In a chiller's condenser, these fins pass 430 W from copper tubes to room air, which a fan draws through at 200 m³/h. Sixteen tubes, 7.94 mm across once expanded, run sideways between end plates 150 mm apart; from the front, 0.3 mm above the casing's floor, they lie alternately 12.1 and 39.9 mm back, the first 16 mm up and each next one 16 mm higher. The casing is 272.6 mm high inside, and the fan's plate stands 78 mm back and needs open space before it; dust is vacuumed off from the front, and 1,500 condensers are built a year.

Air carries heat away poorly, so the surface must be large. Fifty-three fins of 52 × 272 mm, less their holes, give 53 × 2 × 13,350 mm² = 1.42 m², or 304 W/m².

Soft aluminium 1050, 0.15 mm thick, conducts well and lets the press draw a collar round each hole. The collars touch the next fin and so set the pitch of 2.8 mm without spacers. They also give the expanded tube a long contact. The free gap of 2.65 mm can be cleaned with a vacuum cleaner.

Each fin takes 2.8 mm of the stack with its collars, the last one too. Fifty-four equal fins would take 54 × 2.8 = 151.2 mm, 1.2 mm more than there is between the end plates. So the stack has 53, which take 53 × 2.8 = 148.4 mm and leave 1.6 mm free. The stack's depth of 52 mm leaves 26 mm before the fan's plate, in which the air gathers from the whole face.

At 53 × 1,500 = 79,500 equal fins a year, a press tool pays for itself. Every fin is the same blank.

The part in CadQuery (millimetres):

```python
"""Fin pack: separate collared fins, drawn as one stack.

x runs back from the fins' front edge, y up from their lower edge, z sideways along the tubes.
"""

from math import cos, radians
import cadquery as cq

TUBE = 7.94
TUBE_R = 16
FIN, FIN_T, FIN_PITCH, FINS, PASSES = (52, 272), 0.15, 2.8, 53, 16
FIN_HOLES = [(FIN[0] / 2 + TUBE_R * cos(radians(30)) * (-1) ** k, FIN[1] - TUBE_R * (k + 1)) for k in range(PASSES)]

result = (
    cq.Workplane("XY")
    .pushPoints([(0, 0, k * FIN_PITCH) for k in range(FINS)])
    .box(*FIN, FIN_T, centered=False)
    .pushPoints(FIN_HOLES)
    .circle(TUBE / 2 + FIN_T)
    .extrude(FINS * FIN_PITCH)  # the last fin has its collars too
    .pushPoints(FIN_HOLES)
    .circle(TUBE / 2)
    .cutThruAll()
)
```
